A cam pushes each gripper finger through a small roller; this pin holds the roller on the finger's post. z = 0 is the top of the post, plus towards the cam.

The post has a reamed hole, 3.0 mm in diameter and 6.5 mm deep, with a 0.3 mm chamfer at the mouth. It continues at 2.8 mm to a floor at z −7.1. The roller is 5 mm in diameter and 3.8 mm long, with a 3.05 mm bore; it turns on the pin with grease and must not come off. The cam presses on it between z 0.6 and 3.5. Its slot is 5.1 mm wide, and a fixed roof lies at z 4.8.

Worst case, one finger takes all the torque: 227 N sideways. The swing reverses 360 times a minute. Expect some condensate. Two per gripper, 3,000 a year.

The pin is both a bearing surface and a small cantilever, so I turn it from C45, harden it, grind the shank and plate it with nickel against condensate.

The shank is 3.01 mm throughout the bent length, with no step to raise the stress. It presses into the post with 0.01 mm of interference. The supported section starts below the hole's chamfer, 2.35 mm from the middle of the cam's contact: 227 × 2.35 / 2.68 = 199 MPa.

A head of 4.2 mm, 0.6 mm thick, keeps the roller on and still passes inside the cam slot. It ends at z 4.5, 0.3 mm below the roof. The roller has 3.9 mm between head and post, so it floats by 0.1 mm.

That float depends on how deep the pin goes. Its 2.6 mm tip therefore reaches the hole's floor and stops the press at the right height. The roller goes on before pressing.

CAD program (CadQuery, mm):

```python
"""Drive pin. Origin: on its axis, level with the top of the finger's post."""

import cadquery as cq

REAM_RUN_OUT = 0.6
LEAD = 0.3
LIGHT_PRESS = 0.01
DRIVE_D = 3
DRIVE_SEAT = 6
DRIVE_TIP_D = 2.6
DRIVE_HOLE_DEPTH = DRIVE_SEAT + 0.5
DRIVE_HEAD_D, DRIVE_HEAD_H = 4.2, 0.6  # keeps the pin roller on
PIN_ROLLER_L = 3.8
PIN_ROLLER_FLOAT = 0.1


def drive_pin_section(stock=0):
    """From the head to the tip; stock is left on the ground shank."""
    head, shank, tip = DRIVE_HEAD_D / 2, (DRIVE_D + LIGHT_PRESS) / 2, DRIVE_TIP_D / 2
    neck, floor = PIN_ROLLER_L + PIN_ROLLER_FLOAT, -DRIVE_HOLE_DEPTH - REAM_RUN_OUT
    return [(head - LEAD, neck + DRIVE_HEAD_H), (head, neck + DRIVE_HEAD_H - LEAD), (head, neck), (shank + stock, neck),
            (shank + stock, 2 * stock - DRIVE_SEAT), (tip, 2 * (tip - shank) - DRIVE_SEAT), (tip, floor)]


section = drive_pin_section()
result = (
    cq.Workplane("XZ")
    .polyline([(0, section[0][1]), *section, (0, section[-1][1])])
    .close()
    .revolve(360, (0, 0), (0, 1))
)
```
